We need a cover for the germicidal lamp on top of a robot's hood. It holds the tube, keeps its light in and is earthed. Datum: the lamp's middle, on the top pane's upper face.

- The pane has an opening 304 x 34, widened to 36 x 46 in the middle. The tube is changed by hand through it, from below.
- From x ±211 outward the hood's frame stands 2 mm higher. M3 screws come up at x ±216.5, y ±12.
- Tube: 16 mm diameter, 288 long, axis at z 12. A reflector needs room up to z 27.
- Lamp holders hang from a seat at z 21, by M3 screws at x ±160.
- The cord enters from the rear at x 195, z 15.5, through an M10 x 1.5 gland with 5 mm of thread.
- An M4 earth screw goes inside, near the cord.

It is wiped daily and knocked by hands. Volume is 300 a year, with no money for a casting tool.

With no casting tool, the housing is hollowed from a 6061 bar: one deep side from below, then turned over to round the top edges to 4 mm. Metal also stands the UV and takes the earth.

Outside it is 444 x 49 x 31. The pocket has two levels. Over the tube it reaches z 27 under a 4 mm roof. Toward the ends it stops at z 21, which makes the holders' seat and leaves 10 mm of metal for blind threads, so no screw shows on top.

The side walls are 4 mm, enough for most of the gland's thread. At the middle a bay 36 long widens the pocket from 41 to 46, so fingers have 15 mm on either side of the tube; the wall is 1.5 there.

The last 16 mm at each end are solid for the M3 threads. They are relieved by 2 mm underneath from x 210.5, so the ends stand on the frame while the walls meet the pane and close the light in.

The model, in CadQuery:

```python
"""Lamp housing. The origin is the middle of the robot's front face at bench level; the brief's datum lies at (0, 177.5, 388)."""

import cadquery as cq

PITCH = {3: 0.5, 4: 0.7, 5: 0.8, 6: 1, 10: 1}  # for the blind threads; the gland's M10 has a pitch of 1.5 and isn't taken from here
HALF = 240
TOP = 390
LAMP_EARTH = (185, 168.5)
FRAME_T = 2
FRAME_TOP = 29
LAMP_HALF, LAMP_Y, LAMP_W, LAMP_H, LAMP_R, LAMP_WALL = 222, 177.5, 49, 29, 4, 4
LAMP_SCREWS = [(s * 216.5, LAMP_Y + t * 12) for s in (-1, 1) for t in (-1, 1)]
TUBE_L = 288
HOLDER_SEAT = 409
HOLDER_SCREW_X = 160
LAMP_CEILING = TOP + LAMP_H - LAMP_WALL
CORD_AT = (195, 403.5)
FINGER_BAY, FINGER_BAY_Z = (36, 46), 407  # room to pinch the tube's middle
SIDES = (-1, 1)


def block(length, width, low, high, x=0):
    """A block centred on the lamp's middle line, from low to high."""
    return (
        cq.Workplane("XY", origin=(x, LAMP_Y, low))
        .rect(length, width)
        .extrude(high - low)
    )


def holes(points, z, d, depth):
    return cq.Workplane("XY", origin=(0, 0, z)).pushPoints(points).circle(d / 2).extrude(depth)


def tapped(body, points, z, d, depth):
    """Blind threads; the tap drill goes three pitches further."""
    return body.cut(holes(points, z, d, depth)).cut(
        holes(points, z, round(d - PITCH[d], 1), depth + 3 * PITCH[d])
    )


foot, inside = TOP - FRAME_T, LAMP_W - 2 * LAMP_WALL

housing = (
    block(2 * LAMP_HALF, LAMP_W, foot, TOP + LAMP_H)
    .edges("|Z")
    .fillet(LAMP_R + 0.5)
    .faces(">Z")
    .edges()
    .fillet(LAMP_R)
)

end = HALF - FRAME_TOP - 0.5
for s in SIDES:  # its ends stand on the frame, its walls on the pane
    housing = housing.cut(block(LAMP_HALF - end, LAMP_W, foot, TOP, x=s * (LAMP_HALF + end) / 2))

for length, width, ceiling in [
    (412, inside, HOLDER_SEAT),
    (TUBE_L, inside, LAMP_CEILING),
    (*FINGER_BAY, FINGER_BAY_Z),
]:
    housing = housing.cut(block(length, width, foot, ceiling).edges("|Z").fillet(6.5))

housing = tapped(housing, LAMP_SCREWS, TOP, 3, 7)
housing = tapped(housing, [(s * HOLDER_SCREW_X, LAMP_Y) for s in SIDES], HOLDER_SEAT, 3, 5)
housing = tapped(housing, [LAMP_EARTH], HOLDER_SEAT, 4, 6)

# M10 x 1.5 for the gland
housing = housing.cut(
    cq.Workplane("XZ", origin=(CORD_AT[0], LAMP_Y + LAMP_W / 2, CORD_AT[1]))
    .circle(10 / 2)
    .extrude(LAMP_WALL)
)

result = housing
```
